Four of these hold a loaded bicycle basket off the ground, so 80,000 are needed a year. Each sits under the basket's floor ring, a 6 mm rod of 6061-T4 that is straight to within 0.5 mm for 35 mm to either side of the foot's centre. Rack fittings hang 32 mm below the ring's centre line and must stay at least 5 mm off the ground. On uneven ground two feet may carry everything, 100 N of cargo and 17 N of basket, so 59 N each. They meet wet paving and grit, and the frame can't be heat-treated once it is joined.

The foot must reach at least 37 mm below the ring's centre line. A hat-shaped piece of 6 mm rod does that: its tails lie along the underside of the ring, and its crown stands 30 mm below them, so it reaches 6 + 30 + 3 = 39 mm.

The tails end 32 mm from the centre. Their bends have a 9 mm radius, which leaves 7.5 mm of straight tail on each side to weld. The crown's two bends of 14 mm nearly meet, so the foot stands on a smooth curve with no corner to catch.

Even if all 59 N came on the middle of the 31 mm crown, the stress would be 59 x 31 / 4 / 21.2 = 22 MPa, far below the 110 MPa yield of 6061-T4. That alloy matches the ring for welding. The foot is bent in one plane on a wire bender and powder coated with the frame.

CAD program (CadQuery, mm):

```python
"""Foot, drawn upside down: its crown points up, and z = 0 is the tails' centre line, which in use lies 6 mm below the ring's."""

import cadquery as cq

WIRE = 6
FOOT_L = 64
FOOT_W = 31
FOOT_H = 30
FOOT_R = 14
FOOT_TAIL_R = 9


path = (
    cq.Workplane("XZ")
    .moveTo(-FOOT_L / 2, 0)
    .lineTo(-FOOT_W / 2 - FOOT_TAIL_R, 0)
    .tangentArcPoint((-FOOT_W / 2, FOOT_TAIL_R), relative=False)
    .lineTo(-FOOT_W / 2, FOOT_H - FOOT_R)
    .tangentArcPoint((-FOOT_W / 2 + FOOT_R, FOOT_H), relative=False)
    .lineTo(FOOT_W / 2 - FOOT_R, FOOT_H)
    .tangentArcPoint((FOOT_W / 2, FOOT_H - FOOT_R), relative=False)
    .lineTo(FOOT_W / 2, FOOT_TAIL_R)
    .tangentArcPoint((FOOT_W / 2 + FOOT_TAIL_R, 0), relative=False)
    .lineTo(FOOT_L / 2, 0)
    .wire()
)

result = cq.Workplane("YZ", origin=(-FOOT_L / 2, 0, 0)).circle(WIRE / 2).sweep(path)
```
